- Outer skin of the right equipment deck on a forklift: the front end and the long side, with the truck's visible corner.
- Datum: truck centreline x = 0, front y = 0, ground z = 0, in mm.
- Outer faces at y = 0 and x = 1,450; the corner's outer radius is 70.
- It stands on a ledge at z = 342. The lid and rear deck lie on top at z = 541.
- It meets an inner wall, whose near face is at x = 852, and a rear skin at y = 2,135. The inner wall's top edge is bent outward, over the deck.
- Corner lamps are held by M4 screws at z = 396: on the front at x = 1,278, on the side at y = 204 and 2,006. Lamp leads, 4 in diameter, enter at y = 130 and 2,080.
- It takes knocks from pallets. 30 a year.

Front and side are one strip of S235 sheet, rolled round the corner, so no seam lies where pallets strike and where everyone looks. At 4 mm the sheet resists dents, and an M4 screw finds nearly six turns of thread in it. The lamps therefore need no nuts inside.

The strip is 199 mm high, from ledge to lid, and its top edge bears the lid. At the front it butts against the inner wall. A small corner is cut away there to clear that wall's bend.

Three M4 holes hold the lamps' end caps, and two 9 mm holes pass the leads.

The blank is laser-cut flat and rolled, then drilled and tapped. The piece is welded into the deck cover and powder-coated with it.

The part in CadQuery (millimetres):

```python
"""Deck side right."""

import cadquery as cq

HALF, LENGTH, CORNER_R = 1450, 2210, 70  # half width, length and corner radius over the truck's outer skin, without bumpers and scanners
LEDGE_Z = 342
DECK_Z = 545
BAND_SEAM = 2135
COVER_X = 848
COVER_T = 4
UNDER_DECK = DECK_Z - COVER_T
LAMP_Z = 396
LAMP_LEGS = (78, 110)
LAMP_SCREW = 24  # beyond the end of the lens
RIGHT = cq.Workplane("YZ", origin=(HALF, 0, 0))
FRONT = cq.Workplane("XZ")

LAMP_SCREW_X, LAMP_SCREW_Y = HALF - CORNER_R - LAMP_LEGS[0] - LAMP_SCREW, CORNER_R + LAMP_LEGS[1] + LAMP_SCREW
LAMP_WIRE_Y = CORNER_R + 60

x = COVER_X + COVER_T
p = (
    cq.Workplane("XY", origin=(0, 0, LEDGE_Z))
    .moveTo(x, 0)
    .lineTo(HALF - CORNER_R, 0)
    .tangentArcPoint((HALF, CORNER_R), relative=False)
    .lineTo(HALF, BAND_SEAM)
    .lineTo(HALF - COVER_T, BAND_SEAM)
    .lineTo(HALF - COVER_T, CORNER_R)
    .tangentArcPoint((HALF - CORNER_R, COVER_T), relative=False)
    .lineTo(x, COVER_T)
    .close()
    .extrude(UNDER_DECK - LEDGE_Z)
)
p = p.faces("<X").edges(">Z").chamfer(COVER_T)  # clears the bend of the inner wall
p = p.copyWorkplane(FRONT).pushPoints([(LAMP_SCREW_X, LAMP_Z)]).hole(4, COVER_T)
p = p.copyWorkplane(RIGHT).pushPoints([(y, LAMP_Z) for y in (LAMP_SCREW_Y, LENGTH - LAMP_SCREW_Y)]).hole(4, COVER_T)
p = p.copyWorkplane(RIGHT).pushPoints([(y, LAMP_Z) for y in (LAMP_WIRE_Y, LENGTH - LAMP_WIRE_Y)]).hole(9, COVER_T)

result = p
```
